A cable sleeve, 29 mm thick, rolls as an upright U round the base column of a robot arm. This part keeps it from wandering outward.

Take the column's axis as centre and the base's underside as z = 0; angles start at the connector box. The sleeve's outer side runs at a radius of up to 153 mm. Its nose travels from 136° to 298°. The box fills about 30° each way from 0°. The part stands on a sheet floor whose top is at z = 16.2 and whose edge is at 158 mm radius. Above it turns a cover with a skirt of 154 inside radius, ending at z = 193; the two must not touch. Forces are only the sleeve's light push. It lies out of sight in a dry bench, and we build 50 a year.

The sleeve only leans on this wall, so a thin strip is enough: 1.21 mm 5052 aluminium, which rolls and welds well. The blank is laser cut, about 731 × 174 mm, and rolled to an inside radius of 154. That leaves the sleeve 1 mm and puts the wall in line with the skirt above, so the sleeve meets no step.

The strip covers 271°, from 33° to 304°. It starts clear of the box and ends 6° past the nose's last position. Its top is at z = 190, 3 mm below the turning skirt.

I leave it without holes or flanges. It is stitched to the floor from outside, where the floor's edge stands 2.8 mm proud, so no weld lies in the sleeve's way.

CAD program (CadQuery, mm):

```python
"""Drum wall. Here z = 0 is the top of the sheet floor, 16.21 above the base's underside, and the strip starts at 0°, which is the brief's 33°; it runs anticlockwise from above."""

import cadquery as cq

FOOT_T = 15
DRUM_R, DRUM_SHEET, DRUM_WALL, DRUM_RIM = 154, 1.21, (33, 304), 190  # the wall: inner radius, thickness, its ends in degrees from the box, and its top above the base's underside
DRUM_FLOOR_TOP = FOOT_T + DRUM_SHEET
DRUM_WALL_SIZE = (DRUM_R, DRUM_WALL[1] - DRUM_WALL[0], DRUM_RIM - DRUM_FLOOR_TOP)


def rolled(r, degrees, high):
    return (
        cq.Workplane("XZ")
        .moveTo(r, 0)
        .rect(DRUM_SHEET, high, centered=False)
        .revolve(degrees, (0, 0, 0), (0, 1, 0))
    )


result = rolled(*DRUM_WALL_SIZE)
```
